Three flat pins of a 10 A, 250 V plug stand in this piece, which two housing halves trap between them. Sizes in mm: y back from its front face, z up from the seam, x from the middle.
1. Pins, 2 thick, pushed in from the front: two at x ±7, z −4 to 0; earth at x 0, z −1.6 to 4. Their heads are 1.6 long and stand 0.8 past both edges, corners rounded 0.3.
2. Terminals fixed to the pins bear on its back; earth's is 4.5 wide.
3. Housing room: 23.3x12.3, upper corners bevelled from x ±9 at the top to z 3.1, lower corners rounded 0.5. Grooves above and below: 16.4 wide, 1.2 deep, y 1.5–3.1.
4. Base's guide ribs: from x ±10.8 outward, y 0.1–1.3, up to z 1.2.
5. Base's barriers: inner faces x ±3.45, front ends y 3.1.
6. Any pin: 50 N each way.
7. Flame class V-0; 500,000 a year.

The load on a pin must end in solid plastic and not in the grip of a slot. The plate is 3 mm thick, and pockets 1.6 deep sink the pins' heads and leave 1.4 under them. Each ear has 0.5 mm of flat, so 50 N on 2 x 0.5 x 2 mm² gives 25 MPa, which PBT-GF30 V0 bears. The slots are 0.04 under the pins' size, only to steady them until the terminals are on.

I mould it with the pull along the pins, so that slots and pockets are plain cores. Tenons 16 wide and 1.4 thick enter both grooves, with 0.4 chamfers to find them. Rebates in the face clear the guide ribs by 0.1.

Two keys on the back, 2 mm long and 1 thick, stand just inside the barriers. They turn the straight gap past each barrier's end into a corner, which lengthens the surface way between poles.

The model, in CadQuery:

```python
"""Pin carrier. Its front face lies at y = 0; what the brief counts back from there runs toward -y."""

import cadquery as cq

DRAFT = 1
PLAY = 0.1
RECESS_SIDE = 3.1
PIN_T, PIN_W, PIN_PITCH, EARTH_OFFSET = 2, 4, 14, 4
WALL = 2
GRIP_W = 27.3
GRIP_H = 16.3
ROOM_W = GRIP_W - 2 * WALL
ROOM_H = GRIP_H - 2 * WALL
ROOM_R = 0.5
LIP_H = 1.2
FIN_T = 1.2
BARRIER_X = 4.1
BARRIER_T = 1.3
PLATE_T, PLATE_FLAT = 3, 18
TENON_W, TENON_T, TENON_H, TENON_LEAD = 16, 1.4, 1.2, 0.4
GUIDE_X = 10.8  # where the base's guide ribs begin
KEY_L, KEY_T, KEY_H = 2, 1, 10
HEAD_L = 1.6
EAR = 0.8
BITE = 0.04
EARTH_RISE = 1.6  # the earth pin's root is this much deeper, which brings its screw clear of the cover
POWER_Z, EARTH_Z = -EARTH_OFFSET / 2, EARTH_OFFSET / 2

x, z = ROOM_W / 2 - 2 * PLAY, ROOM_H / 2 - PLAY
edge = [(x - ROOM_R, -z), (x, ROOM_R - z), (x, RECESS_SIDE), (PLATE_FLAT / 2 - PLAY, z)]
back = cq.Workplane("XZ").workplane(offset=PLATE_T)

carrier = (
    cq.Workplane("XZ")
    .polyline(edge + [(-u, v) for u, v in edge[::-1]])
    .close()
    .extrude(PLATE_T)
)

# tenons above and below, with a lead-in
tenons = back.rect(TENON_W, 2 * (z + TENON_H)).extrude(-TENON_T)
carrier = carrier.union(tenons).faces("<Z or >Z").edges("|X").chamfer(TENON_LEAD)

# rebates for the base's guide ribs
rebates = (
    cq.Workplane("XZ")
    .center(0, LIP_H + 2 * PLAY - ROOM_H / 2)
    .rarray(2 * (GUIDE_X - PLAY) + FIN_T, 1, 2, 1)
    .rect(FIN_T, ROOM_H)
    .extrude(FIN_T + 2 * PLAY)
)
carrier = carrier.cut(rebates)

# keys that lap the barriers' ends
keys = (
    back.rarray(2 * BARRIER_X - BARRIER_T - 2 * PLAY - KEY_T, 1, 2, 1)
    .rect(KEY_T, KEY_H)
    .extrude(KEY_L, taper=DRAFT)
)
carrier = carrier.union(keys)

for depth, across, along in ((PLATE_T, -BITE, -BITE), (HEAD_L, -BITE, 2 * EAR + PLAY)):  # the pins' slots, and the pockets for their heads
    power = (
        cq.Workplane("XZ")
        .center(0, POWER_Z)
        .rarray(PIN_PITCH, 1, 2, 1)
        .rect(PIN_T + across, PIN_W + along)
        .extrude(depth)
    )
    earth = (
        cq.Workplane("XZ")
        .center(0, EARTH_Z - EARTH_RISE / 2)
        .rect(PIN_T + across, PIN_W + EARTH_RISE + along)
        .extrude(depth)
    )
    carrier = carrier.cut(power).cut(earth)

result = carrier
```
